This bracket joins a vertical screwdriver to the end of its support arm. The spindle's axis is x = y = 0, and z = 0 is the bracket's top plane.

- Arm: a steel block rests on z = 0 from x = 29 to 63, 12 mm wide. It has M5 threads at x = 34 and 50. Two 3 mm dowels stand 4 mm down from it, at (39.5, 3) and (44.5, -3).
- Grip tube: 26 mm body with a 30 mm head. The head's lower 3 mm lies below z = 0 and must hang in this piece.
- Driver: stands on z = 0. Two M5 screws come down at (0, ±27), 11 mm deep.
- Switch collar: 35 mm across, meets this piece at z = -33. A 2 mm pin stands 3 mm up from it at x = -15.
- Loads: 170 N down on the axis and 5 N·m about it.
- 200 a year; it is seen and touched.

Everything hangs from one top plane, so I mill the piece from 6061-T6 with the main seats in one setting. It is then painted, with the seats masked.

A 12 mm plate carries the arm and driver joints. Its ears give the driver's screws 12 mm of thread. A tail 28 mm wide runs to x = 57 under the arm block. At the inner screw hole 170 N x 34 mm / 540 mm³ gives 11 MPa.

The dowel holes are 3.02 mm and 4.5 mm deep, so the bracket goes on by hand and the axis stays in place.

Below the plate a 44 mm barrel guides the grip tube down to z = -33. The bore is 26 mm, with a 30 mm recess 3 mm deep for the tube's head. The barrel tapers to 34 mm at its foot, close to the collar's size. The 4 mm wall there takes the pin in a 2.1 mm hole.

CAD program (FreeCAD, mm):

```python
"""Holder."""

import math
import FreeCAD as App
import Part
from FreeCAD import Vector

REACH_IN = 63
DOWEL_SLIP = 0.02
SLIDER_L = 42
SLIDER_X = 25
CAP_GAP = 5
GUIDE_END = SLIDER_X + SLIDER_L / 2 + CAP_GAP
RAIL_X = -(GUIDE_END + REACH_IN)
HOLDER_SCREWS = (-29, -13)  # from the arm block's end at x = 63
ARM_DOWEL_D = 3
ARM_DOWEL_L = 8
HOLDER_DOWELS = ((-23.5, 3), (-18.5, -3))
TOOL_X = -177
EAR_Y = 27
EAR_R = 6.5
SHOULDER_D = 47
HOLDER_PLATE, HOLDER_H, HOLDER_D, HOLDER_TIP_D, HOLDER_CONE, HOLDER_TAIL, HOLDER_TAIL_W, HOLDER_CORNER = 12, 33, 44, 34, 30, 57, 28, 6
TUBE_D = 26
TUBE_HEAD_D = 30
TUBE_HEAD_H = 6
KEY_X = -15
KEY_L = 6
KEY_HOLE = 2.1
CLEAR = {2: 2.4, 2.5: 2.9, 3: 3.4, 4: 4.5, 5: 5.5, 6: 6.6, 8: 9}


def polar(r, *angles):
    return [(r * math.cos(math.radians(a)), r * math.sin(math.radians(a))) for a in angles]


def stepped(z, *rows, edge=0.3, bore=False):
    """(diameter, z) points of a shaft or bore from rows of (diameter, up to z), with a lead-in on each outer corner."""
    sign, points = -1 if bore else 1, []
    for k, (d, top) in enumerate(rows):
        drops = [sign * (d - rows[j][0]) / 2 if 0 <= j < len(rows) else 9 for j in (k - 1, k + 1)]
        low, high = [min(edge, round(drop / 2, 1)) if drop >= 0.2 else 0 for drop in drops]
        points += [(d - 2 * sign * low, z), (d, z + low)] if low else [(d, z)]
        points += [(d, top - high), (d - 2 * sign * high, top)] if high else [(d, top)]
        z = top
    return points


def turned(outside):
    """The solid of revolution inside a (diameter, z) contour."""
    contour = outside + [(0, outside[-1][1]), (0, outside[0][1])]
    points = [Vector(d / 2, 0, z) for d, z in contour]
    section = Part.Face(Part.makePolygon(points + points[:1]))
    return section.revolve(Vector(0, 0, 0), Vector(0, 0, 1), 360)


ARM_DOWEL_SEAT = ARM_DOWEL_L / 2 + 0.5
EARS = polar(EAR_Y, 90, 270)
TAIL_SCREWS, TAIL_DOWELS = [(RAIL_X + x - TOOL_X, 0) for x in HOLDER_SCREWS], [(RAIL_X + x - TOOL_X, y) for x, y in HOLDER_DOWELS]
HOLDER_CONE_H = (HOLDER_D - HOLDER_TIP_D) / 2 / math.tan(math.radians(HOLDER_CONE))
HOLDER_BLEND, KEY_DEEP = 4.5, KEY_L / 2 + 0.5
HOLDER_BORE = stepped(-HOLDER_H, (TUBE_D, -TUBE_HEAD_H / 2), (TUBE_HEAD_D, 0), bore=True)


def holder_outline():
    """Shoulder with two ears and a tail, with the two inside corners rounded."""
    r, w = SHOULDER_D / 2, HOLDER_TAIL_W / 2
    a = math.asin((r - EAR_R) / EAR_Y)  # direction of the normal to the ear's flank
    c, s = math.cos(a), math.sin(a)

    # inside corner between the flank and the tail
    corner_x = (r - w * s) / c
    setback = HOLDER_BLEND * math.tan((math.pi / 2 - a) / 2)
    blend_x, blend_y = corner_x + setback, w + HOLDER_BLEND
    middle = (a - 1.5 * math.pi) / 2

    # outside corner of the tail
    tail_x, tail_y = HOLDER_TAIL - HOLDER_CORNER, w - HOLDER_CORNER
    diagonal = HOLDER_CORNER * math.sqrt(0.5)

    # three points for each arc, anticlockwise from the tail's end
    half = [
        (HOLDER_TAIL, tail_y),
        (tail_x + diagonal, tail_y + diagonal),
        (tail_x, w),
        (blend_x, w),
        (blend_x + HOLDER_BLEND * math.cos(middle), blend_y + HOLDER_BLEND * math.sin(middle)),
        (corner_x - setback * s, w + setback * c),
        (EAR_R * c, EAR_Y + EAR_R * s),
        (0, EAR_Y + EAR_R),
        (-EAR_R * c, EAR_Y + EAR_R * s),
        (-r * c, r * s),
    ]
    outline = half + [(-r, 0)] + [(x, -y) for x, y in reversed(half)]
    points = [Vector(x, y, 0) for x, y in outline]

    edges = []
    for k in range(0, len(points), 3):
        start, mid, end = points[k:k + 3]
        edges.append(Part.Arc(start, mid, end).toShape())
        edges.append(Part.LineSegment(end, points[(k + 3) % len(points)]).toShape())
    return Part.Face(Part.Wire(edges))


def hole(x, y, radius, depth):
    """A hole from the top face down."""
    return Part.makeCylinder(radius, depth, Vector(x, y, 0), Vector(0, 0, -1))


holder = holder_outline().extrude(Vector(0, 0, -HOLDER_PLATE))
holder = holder.fuse(turned([(HOLDER_TIP_D, -HOLDER_H), (HOLDER_D, HOLDER_CONE_H - HOLDER_H), (HOLDER_D, -HOLDER_PLATE)]))
holder = holder.removeSplitter()
holder = holder.cut(turned(HOLDER_BORE))

holes = [hole(x, y, 5 / 2, HOLDER_PLATE) for x, y in EARS]
holes += [hole(x, y, CLEAR[5] / 2, HOLDER_H) for x, y in TAIL_SCREWS]
holes += [hole(x, y, ARM_DOWEL_D / 2 + DOWEL_SLIP / 2, ARM_DOWEL_SEAT) for x, y in TAIL_DOWELS]
holes.append(Part.makeCylinder(KEY_HOLE / 2, KEY_DEEP, Vector(KEY_X, 0, -HOLDER_H)))
for tool in holes:
    holder = holder.cut(tool)

result = holder.removeSplitter()
Part.show(result)
```
